- Seals a finned heat sink over an opening in the plastic lid of a mower's electronics room, against rain and a hose (IPX6).
- All positions are from the opening's centre.
- Lid: flat, 3.5 mm thick, with an opening of 96 × 34 mm.
- Heat sink: a flat plate of 150 × 50 mm with 6 mm corners.
- Four feet on the plate stand on the lid at (±66, ±14) mm and hold the two 2.6 mm apart. They are up to 8.5 mm across, and a 3.5 mm screw passes through each.
- There are no screws along the long sides, so lid and plate can bow there.
- Static joint. 20,000 a year, one in each mower.

Both faces are flat and the gap is fixed, so I cut the gasket from soft closed-cell EPDM foam sheet on a steel-rule die. Open-cell foam would let water through at this squeeze. A 4 mm sheet in a 2.6 mm gap is squeezed by 35 %, which leaves some squeeze where lid and plate bow apart.

The outline follows the plate, 150 × 50 mm. The window is 114 × 42 mm, larger than the lid's opening. That leaves bands only 4 mm wide along the unsupported long sides, where a wide band would push lid and plate apart. With a window of 96 × 34 mm, about 3,960 mm² of foam would have to be squeezed; now it is 2,440 mm².

The ends are 18 mm wide, because the feet pass through them. Their four 9 mm holes have 4.5 mm of foam on either side, toward the window and toward the end.

The part in OpenSCAD (millimetres):

```openscad
// Sink gasket.

$fn = 96;

sink = [150, 50];
sink_screws = [66, 14];
sink_gasket = 4;
sink_foot_hole = 9;
gasket_window = [114, 42];  // a narrow band, which bows the lid and the sink little

module rounded_rectangle(size, r) {
    offset(r = r)
        square([size[0] - 2 * r, size[1] - 2 * r], center = true);
}

module gasket() {
    linear_extrude(height = sink_gasket)
        difference() {
            rounded_rectangle(sink, 6);
            rounded_rectangle(gasket_window, 4);
            for (x = [-1, 1], y = [-1, 1])
                translate([x * sink_screws[0], y * sink_screws[1]])
                    circle(d = sink_foot_hole);
        }
}

gasket();
```
